Two monitors stand back to back on one upright above a hospital cart, and their cables must run inside it. From the centre of its foot, four M6 screws come up through the cart's top plate at x = ±30, y = ±15 mm, round a 32 mm cable hole, and the worktop's opening leaves the upright 82 × 52 mm. In front, a monitor plate takes two M5 screws at heights of 374 and 434 mm, with a 32 mm cable opening at 320 mm; at the rear, a monitor arm takes two M5 screws at 134 and 196 mm, with its opening at 227 mm. A push of 76 N may come at the monitors' top, 550 mm above the foot; 60 uprights are needed a year.

The upright is a cable duct, a beam and a screw base at once, and an extruded section gives all three in one cut. A die for 6063 costs little beside milling 60 long hollow parts a year.

The section is 80 × 50 mm with 6 mm walls. Its corners are left full, so the four M6 threads go 16 mm deep straight into the metal, without a welded foot. Between them the hollow is still 48 mm wide and 38 mm deep, enough for the plugs.

The push makes 76 × 0.55 = 42 Nm at the foot. In the section that is about 2 MPa, so the screws matter more: the two in tension take roughly 520 N each.

The 6 mm wall holds the M5 threads without inserts. The 32 mm openings are milled. At 475 mm the column ends above the upper screws.

The part in build123d (millimetres):

```python
"""Column."""

from collections import namedtuple
from build123d import *

PANEL = 4.76
PITCH = {3: 0.5, 4: 0.7, 5: 0.8, 6: 1, 8: 1.25, 10: 1.5, 12: 1.75}
TOP_PLATE_Z = 800
COLUMN = (80, 50)
COLUMN_TOP = 1280
COLUMN_R = 12
COLUMN_WALL = 6
COLUMN_PORTS = (30, 15)
MONITOR_Z = 1209
PLUG_BAY_Z = 1125
VESA_SCREWS = 30
COLUMN_WAY, COLUMN_WAY_ZS = 32, (PLUG_BAY_Z, 1032)  # the plugs of the front and the rear monitor pass these before the split grommets go in
SWING = {"pivot": (0, 166), "elbow": (-205, 168), "head": (0, 172), "plate_y": 202, "z": 970, "screws": 62}
Holes = namedtuple("Holes", "places d depth thread sink ream fine", defaults=(0, 0, False, 0))  # each place has +Z out of the hole; thread: its length; fine: its pitch, if not coarse
DOWN, UP = (Align.CENTER, Align.CENTER, Align.MAX), (Align.CENTER, Align.CENTER, Align.MIN)
CUT = Mode.SUBTRACT
FACING = {"+x": Rot(0, 90, 0), "-x": Rot(0, -90, 0), "+y": Rot(-90, 0, 0), "-y": Rot(90, 0, 0), "+z": Rot(0, 0, 0), "-z": Rot(180, 0, 0)}


def facing(way, points):
    return [Pos(*p) * FACING[way] for p in points]


def pair(x, *rest):
    return [(-x, *rest), (x, *rest)]


def corners(x, y, *rest):
    return pair(x, -y, *rest) + pair(x, y, *rest)


def tapped(places, m, length):
    """Blind, drilled three pitches deeper than its thread."""
    return Holes(places, m, length + 3 * PITCH[m], thread=length)


def tapped_through(places, m, depth):
    return Holes(places, m, depth, thread=depth)


def drill(*patterns):
    for h in patterns:
        with Locations(*h.places):
            Cylinder(h.d / 2, h.thread or h.depth, align=DOWN, mode=CUT)
            if h.depth > h.thread > 0:
                Cylinder((h.d - PITCH[h.d]) / 2, h.depth, align=DOWN, mode=CUT)
            if h.sink:
                with Locations((0, 0, (h.d - h.sink) / 2)):
                    Cone(h.d / 2, h.sink / 2 + 0.2, (h.sink - h.d) / 2 + 0.2, align=UP, mode=CUT)


def outline(points, plane=Plane.XY):
    """A closed outline through (u, v) or (u, v, corner radius)."""
    with BuildSketch() as sketch:
        area = sum(a[0] * b[1] - b[0] * a[1] for a, b in zip(points, [*points[1:], points[0]]))
        Polygon(*[p[:2] for p in (points if area > 0 else points[::-1])], align=None)
        for u, v, radius in (p for p in points if len(p) == 3 and p[2] > 0):
            fillet(sketch.vertices().sort_by_distance((u, v, 0))[0], radius)
    return plane * sketch.sketch


TOP_PLATE_TOP = TOP_PLATE_Z + PANEL


def column_outline(inset=0):
    w, d = COLUMN[0] / 2 - inset, COLUMN[1] / 2 - inset
    return [(-w, -d, 8 - inset), (w, -d, 8 - inset), (w, d, COLUMN_R - inset), (-w, d, COLUMN_R - inset)]


def column_room():
    """The profile's hollow; its corners are left full for the screws."""
    w, d, x, y = COLUMN[0] / 2 - COLUMN_WALL, COLUMN[1] / 2 - COLUMN_WALL, COLUMN_PORTS[0] - 6, COLUMN_PORTS[1] - 6
    right = [(x, -d, 2), (x, -y, 4), (w, -y, 2), (w, y, 2), (x, y, 4), (x, d, 2)]
    return right + [(-u, v, r) for u, v, r in right[::-1]]


COLUMN_H = COLUMN_TOP - TOP_PLATE_TOP
VESA_ZS, SWING_ZS = (MONITOR_Z - VESA_SCREWS, MONITOR_Z + VESA_SCREWS), (SWING["z"] - SWING["screws"] / 2, SWING["z"] + SWING["screws"] / 2)
COLUMN_HOLES = (
    tapped(facing("-z", corners(*COLUMN_PORTS, 0)), 6, 16),
    tapped_through(facing("-y", [(0, -COLUMN[1] / 2, z - TOP_PLATE_TOP) for z in VESA_ZS]) + facing("+y", [(0, COLUMN[1] / 2, z - TOP_PLATE_TOP) for z in SWING_ZS]), 5, COLUMN_WALL),
    Holes([Pos(0, side * COLUMN[1] / 2, z - TOP_PLATE_TOP) * FACING[face] for side, face, z in zip((-1, 1), ("-y", "+y"), COLUMN_WAY_ZS)], COLUMN_WAY, COLUMN_WALL))

with BuildPart() as column:
    extrude(outline(column_outline()), COLUMN_H)
    extrude(outline(column_room()), COLUMN_H, mode=CUT)
    drill(*COLUMN_HOLES)

result = column.part
```
